A slim shaft joins a servo's output gear to its position sensor and steadies the gear from below. Zero is the top of the lower bearing.

- Sensor rotor: D-shaped hole, 1.61 mm, flat 0.60 mm from the axis, from -5.1 to -2.3. Its upper mouth is countersunk 0.3 mm deep, to 1.8 mm.
- Bearing: 1.61 mm bore, from -2.1 to 0. It also takes downward thrust.
- A wheel on a parallel axis 5.7 mm away, 4.8 mm in radius, passes from 0.6 to 1.2.
- An idler gear, 1.44 mm bore, turns freely from 1.5 to 3.87.
- Output gear from 3.9: a round 1.41 mm hole for 1.7 mm, then a D-shaped one, 1.39 mm with its flat 0.41 mm from the axis, up to 7.3.

Both flats face the same way, and the sensor must follow the gear without lost motion. The bearing's side load reaches 57 N at stall. 30,000 per year.

The shaft bends most just under the output gear, 4.95 mm above the bearing's middle. There 57 × 4.95 / 0.269 = 1,050 MPa acts on a 1.4 mm round. That calls for hardened 100Cr6, and for a full round at that point, so the gear's flat starts only 1.7 mm higher.

It is turned from both ends, hardened, and ground on journals and flats.

The lower part is 1.6 mm thick. It runs in the bearing with 0.01 mm of play and passes the neighbouring wheel by 0.1 mm. Its step to 1.4 mm, at 1.47, carries the idler with 0.03 mm of play at each end, 0.06 mm in all. A 2.4 × 0.3 mm flange rests on the bearing and takes the thrust.

Both flatted ends are tight, so no motion is lost: 0.025 mm across the flat in the rotor and 0.015 mm in the gear. The 0.3 mm chamfer at the upper end starts the gear's flat. The lower end's chamfer stops 0.02 mm short of its flat, which the rotor's countersunk mouth leads in.

CAD program (CadQuery, mm):

```python
"""Output shaft. Its origin is its lower end, 4.9 mm below the top of the lower bearing.
Its flange takes thrust on that bearing, its shoulder carries the idler gear, and it stays round where it bends most."""

import cadquery as cq

DECK_TOP = 18.5
LEAD_IN = 0.15

SHAFT_D = 1.4
END_PLAY = 0.03
WHEEL_GAP = 0.3
OUTPUT_GAP = 0.2
FIRST_WHEEL_FACE, SECOND_WHEEL_FACE, THIRD_WHEEL_FACE = 0.6, 0.7, 1.2
FIRST_WHEEL_Z = DECK_TOP + WHEEL_GAP  # underside of the teeth
SECOND_WHEEL_Z = FIRST_WHEEL_Z + FIRST_WHEEL_FACE + WHEEL_GAP
THIRD_WHEEL_Z = SECOND_WHEEL_Z + SECOND_WHEEL_FACE + WHEEL_GAP
OUTPUT_WHEEL_Z = THIRD_WHEEL_Z + THIRD_WHEEL_FACE + OUTPUT_GAP
SHAFT_Z, SHAFT_TOP, SHAFT_LOWER_D, SHAFT_FLANGE_D, SHAFT_FLANGE_T = 13.3, 25.4, 1.6, 2.4, 0.3
GEAR_FLAT = 0.41
POT_FLAT = 0.6
ROUND_SEAT = 1.7
SHAFT_NOSE = 0.3
GEAR_GRIP, ROTOR_GRIP = 0.01, 0.03  # the shaft's flatted ends are tight in their holes, so that the wiper follows without play
POT_TOP = 16.0
SHAFT_FLANGE_Z = DECK_TOP - SHAFT_FLANGE_T - SHAFT_Z
SHAFT_SHOULDER = SECOND_WHEEL_Z - END_PLAY - SHAFT_Z
SHAFT_FLATS = ((POT_FLAT + ROTOR_GRIP, 0, POT_TOP - SHAFT_Z),
               (GEAR_FLAT + GEAR_GRIP, OUTPUT_WHEEL_Z + ROUND_SEAT - SHAFT_Z, SHAFT_TOP - SHAFT_Z))

shaft = (
    cq.Workplane("XY")
    .circle(SHAFT_LOWER_D / 2)
    .extrude(SHAFT_SHOULDER)
    .faces(">Z")
    .workplane()
    .circle(SHAFT_D / 2)
    .extrude(SHAFT_TOP - SHAFT_Z - SHAFT_SHOULDER)
    .faces("<Z")
    .edges()
    .chamfer(LEAD_IN)
    .faces(">Z")
    .edges()
    .chamfer(SHAFT_NOSE)
)
shaft = shaft.union(
    cq.Workplane("XY", origin=(0, 0, SHAFT_FLANGE_Z)).circle(SHAFT_FLANGE_D / 2).extrude(SHAFT_FLANGE_T)
)
for flat, low, high in SHAFT_FLATS:
    shaft = shaft.cut(
        cq.Workplane("XY", origin=(flat, 0, low))
        .box(SHAFT_D, 2 * SHAFT_D, high - low, centered=(False, True, False))
    )

result = shaft
```
